The robot's eyes: a goggle-shaped window that must glow blue and evenly when two white 5 mm lamps light behind it.

It sits in a recess on the face. From the head's centre, (across, up) in mm, the face is an ellipsoid of half-width 51 and radius 41.4. The recess is 0.75 mm deep. Its outline is two lobes of radius 18.75 about (±20.8, 1.3), joined by a waist 11.95 mm half-high. Behind each lobe's centre is a round window of 24 mm, and the lamp's tip is 31.6 mm ahead of the head's centre.

For fastening, the face has 2.6 mm holes at (0, 9.9), (0, -7.3) and (±35.6, 1.3). Their flat inner ends lie 37, 37.6, 24 and 24 mm ahead of the centre, with room for heads of 4.5 mm.

Children will pick at the edge, and it must hold a 90 N pull. Nothing may show from outside. Dry rooms; 200,000 a year.

Clear blue ABS colours the white light by itself, so the lenses need no paint. It is moulded with its pegs pointing back along the pull.

- The outline is 0.15 mm smaller than the recess all round. The shell is 1.5 mm thick and stands about 0.8 mm proud of the face; two round lenses of 24 mm rise another 0.4 mm.
- A single lamp would show as a bright dot. Each lens therefore has a honeycomb of round pockets on its inner face, 2.5 mm wide and 0.4 mm deep. The pockets' floors and the face between them are matt in the mould, to about Ra 3 µm: they lie parallel to the outside, so smooth ones would pass the light straight on and still show the dot. The lamps are also too near. At 5.4 mm behind the lens, a lamp that shines alike all ways gives the window's rim, 12 mm out and so 13.2 mm away, only (5.4 / 13.2)³ = 7% of the middle's light; 10 mm further back, it gives (15.4 / 19.5)³ = 49%. The designer of the lamps' board is therefore asked for lamps of a diffused, wide-angle kind with their tips 21.6 mm ahead of the head's centre, and the face's designer for posts 10 mm longer under that board; the head has room for this. How even the glow then is must be seen on the first mouldings.
- Four 2.4 mm pegs go through the face and are staked to 4 mm heads. That takes no screws, but the pegs and their holes would show through the clear shell. Its front and edge therefore get matt, opaque blue paint everywhere outside the two lenses, of a kind that meets EN 71-3; paint on the back would leave the pegs' roots in sight. The lenses are only as wide as the windows behind them: the side holes' edges lie 14.8 - 1.3 = 13.5 mm from the lenses' centres, so lenses of 27 mm would reach them, and those of 24 mm stay 1.5 mm clear. The pegs taper to about 2.26 mm, which leaves 4.0 mm². A 90 N pull at the top of a lobe tips the shell on its lower edge, 37.2 mm below. The upper middle peg stands 27.2 mm above that edge, so if it took the pull alone, it would see 90 × 37.2 / 27.2 = 123 N, or 123 / 4.0 = 31 MPa, under the 40 MPa or so that ABS bears; the staked heads are to be tested.
- The pegs are moulded about 2.2 mm longer than they end up, to give the plastic for the heads.

The part in build123d (millimetres):

```python
"""Visor."""

import math
from functools import cache
from build123d import *

FRONT = (0, -1, 0)
RIB_DRAFT = 0.6
STAKE_D, STAKE_HEAD_D, STAKE_HEAD = 2.4, 4, 1  # pegs of the visor
HEAD_HALF_WIDTH, HEAD_R = 51, 41.4
EYE_X = 20.8
EYE_Z = 1.3
LOBE_R = 18.6
WAIST = 11.8
LENS_R = 12  # as the windows behind; outside the lenses, front and edge are painted
VISOR_SUNK, VISOR_PROUD, HONEYCOMB = 0.7, 0.8, 3.4
VISOR_PEGS = ((0, EYE_Z + 8.6, 37), (0, EYE_Z - 8.6, 37.6), (35.6, EYE_Z, 24), (-35.6, EYE_Z, 24))  # x, z, depth of the seat


def step(at, distance, angle):
    return at[0] + distance * math.cos(math.radians(angle)), at[1] + distance * math.sin(math.radians(angle))


@cache
def spheroid(grow=0):
    """The head's form, grow outside its skin."""
    with BuildPart() as body:
        with BuildSketch():
            Ellipse(HEAD_HALF_WIDTH + grow, HEAD_R + grow)
            split(bisect_by=Plane.XZ)
        revolve(axis=Axis.X)
    return body.part.solid().rotate(Axis.X, 90)


def spot(pull, at, height=0):
    return Vector(abs(pull[1]) * at[0], abs(pull[0]) * at[0], at[1]) + Vector(pull) * height


def stud(pull, at, d, low, high, draft=0):
    """A round of diameter d at low; with draft it widens toward high."""
    base, length = Plane(spot(pull, at, low), z_dir=Vector(pull) * math.copysign(1, high - low)), abs(high - low)
    if not draft:
        return Solid.make_cylinder(d / 2, length, base)
    return Solid.make_cone(d / 2, d / 2 + length * math.tan(math.radians(draft)), length, base)


def prism(pull, sketch, low, high, draft=0):
    """The sketch, true at low, drawn to high; with draft it widens toward high."""
    plane = Plane.XZ if pull[1] else Plane.YZ
    way, length = plane.z_dir.dot(Vector(pull)), abs(high - low)
    if draft > 0:
        sketch, low, high = wider(sketch, length * math.tan(math.radians(draft))), high, low
    with BuildPart() as body:
        extrude(sketch, amount=length, dir=(0, 0, 1), taper=abs(draft))
        if (high - low) * way < 0:
            mirror(about=Plane.XY, mode=Mode.REPLACE)
    return body.part.moved(plane.offset(low * way).location)


def wider(sketch, by):
    with BuildSketch() as result:
        add(sketch)
        offset(amount=by, kind=Kind.INTERSECTION)
    return result.sketch


def common(body, *others):
    with BuildPart() as result:
        add(body)
        for other in others:
            add(other, mode=Mode.INTERSECT)
    return result.part


def joined(*bodies):
    with BuildPart() as result:
        add(bodies)
    return result.part


def stake_pegs(pegs, staked):
    """Pegs behind the visor: with their heads as staked, or as long as they are moulded."""
    spare = STAKE_HEAD * (STAKE_HEAD_D / (STAKE_D - 0.15)) ** 2
    if not staked:
        return [stud(FRONT, (x, z), STAKE_D, seat + 6, seat - spare, -RIB_DRAFT) for x, z, seat in pegs]
    return [joined(stud(FRONT, (x, z), STAKE_D, seat + 6, seat - 0.5, -RIB_DRAFT), stud(FRONT, (x, z), STAKE_HEAD_D, seat - STAKE_HEAD, seat)) for x, z, seat in pegs]


def goggles(grow=0):
    """Two round lobes and the hollow arcs of the waist between them."""
    waist_r = (EYE_X ** 2 + WAIST ** 2 - LOBE_R ** 2) / (2 * (LOBE_R - WAIST))
    share = (LOBE_R + grow) / (LOBE_R + waist_r)
    x, z = EYE_X * (1 - share), (WAIST + waist_r) * share
    with BuildSketch() as outline:
        with BuildLine():
            for s in (-1, 1):
                ThreePointArc((s * x, EYE_Z + z), (s * (EYE_X + LOBE_R + grow), EYE_Z), (s * x, EYE_Z - z))
                ThreePointArc((-x, EYE_Z + s * z), (0, EYE_Z + s * (WAIST + grow)), (x, EYE_Z + s * z))
        make_face()
    return outline.sketch


@cache
def make_visor(staked=True):
    lenses = [common(spheroid(VISOR_PROUD + 0.4), stud(FRONT, (s * EYE_X, EYE_Z), 2 * LENS_R, 10, 50)) for s in (-1, 1)]
    cells = [step((i * HONEYCOMB, 0), k * HONEYCOMB, 60) for i in range(-3, 4) for k in range(-3, 4) if abs(i + k) <= 3]
    with BuildSketch() as honeycomb:  # pockets in the lenses' inner faces, which are matt in the mould, Ra 3
        with Locations((-EYE_X, EYE_Z), (EYE_X, EYE_Z)):
            with Locations(*cells):
                Circle(HONEYCOMB / 2 - 0.45)
    with BuildPart() as visor:
        add(common(spheroid(VISOR_PROUD), prism(FRONT, goggles(), 10, 50)))
        add(lenses)
        add(spheroid(-VISOR_SUNK), mode=Mode.SUBTRACT)
        add(common(prism(FRONT, honeycomb.sketch, 10, 50), spheroid(0.4 - VISOR_SUNK)), mode=Mode.SUBTRACT)
        add([common(peg, spheroid()) for peg in stake_pegs(VISOR_PEGS, staked)])
    return visor.part


result = make_visor()
```
